A drone's leg is raised by a crank that pushes a link. Please design the pivot between the two.

Measure from the crank's back face. The crank is 6 mm thick, with a reamed 6.00 mm bore that has a 0.7 mm, 45 degree countersink at the back. The link is 3 mm thick with a 6.00 mm eye, and runs in front of the crank with 0.3 mm of play on each side. A fixed plate passes 0.5 mm behind the crank, and the leg passes 13 mm in front of the datum. Near the top of the crank's swing the pivot also passes a fixed block, 12 mm in front of the datum.

In a hard landing the link pushes with 900 N across the pivot. On every stroke it turns by about half a turn. The joint works outdoors, mustn't loosen, and the link must come off for service. 600 a year.

With a plate only 0.5 mm behind the crank, nothing may stand out at the back. So the pin is pressed in from there, and its 7 mm coned head sinks into the countersink.

It is turned from stainless 303 bar, which needs no plating outdoors. The seat is ground to 6.02 mm, 0.02 mm tight in the bore. The front part is 5.95 mm, so the link turns freely.

The link's force acts 1.8 mm in front of the crank: 900 x 1.8 / 20.7 = 78 MPa in bending, which the steel bears easily.

A groove 0.8 mm wide and 5 mm across starts 9.6 mm from the back. It takes a standard clip that keeps the link on with its 0.3 mm of play, and comes off for service. The groove lies beyond the link, so it carries none of the thrust. The pin ends at 11.6 mm, which clears the block by 0.4 mm and the leg by 1.4 mm.

The model, in build123d:

```python
"""Crank pin. Pressed in from the crank's back, where its sunk head lies at z = 0; a clip keeps the link on."""

from build123d import *

CLIP_GROOVE = (5, 0.8)
PRESS = 0.02  # interference of pins and shafts in reamed seats
CRANK_T = 6
LINK_T = 3
LINK_PIN_D = 6
LINK_PLAY, CRANK_PIN_HEAD, CRANK_PIN_END = 0.3, 0.7, 1.2  # play on each side of the link, height of the sunk head, and length beyond the groove
CRANK_GROOVE = CRANK_T + LINK_T + 2 * LINK_PLAY


def outline(points):
    """A polygon; a third number rounds that corner."""
    with BuildSketch(mode=Mode.PRIVATE) as sketch:
        with BuildLine():
            Polyline(*[p[:2] for p in points], close=True)
        make_face()
        for x, y, r in (p for p in points if len(p) == 3):
            fillet(sketch.vertices().sort_by_distance((x, y, 0))[0], r)
    face = sketch.sketch.face()
    return face if face.normal_at().Z > 0 else -face


def lathe(points, mode=Mode.ADD):
    """Revolves a half section (radius, z) about z."""
    revolve(Plane.XZ * outline(points), Axis.Z, mode=mode)


r, seat, floor, far = LINK_PIN_D / 2 - 0.025, (LINK_PIN_D + PRESS) / 2, CLIP_GROOVE[0] / 2, CRANK_GROOVE + CLIP_GROOVE[1]
end = far + CRANK_PIN_END
with BuildPart() as pin:
    lathe([(0, 0), (seat + CRANK_PIN_HEAD - 0.2, 0), (seat + CRANK_PIN_HEAD - 0.2, 0.2), (seat, CRANK_PIN_HEAD), (seat, CRANK_T - 0.2), (r, CRANK_T),
           (r, CRANK_GROOVE), (floor, CRANK_GROOVE), (floor, far), (r, far), (r, end - 0.3), (r - 0.3, end), (0, end)])

result = pin.part
```
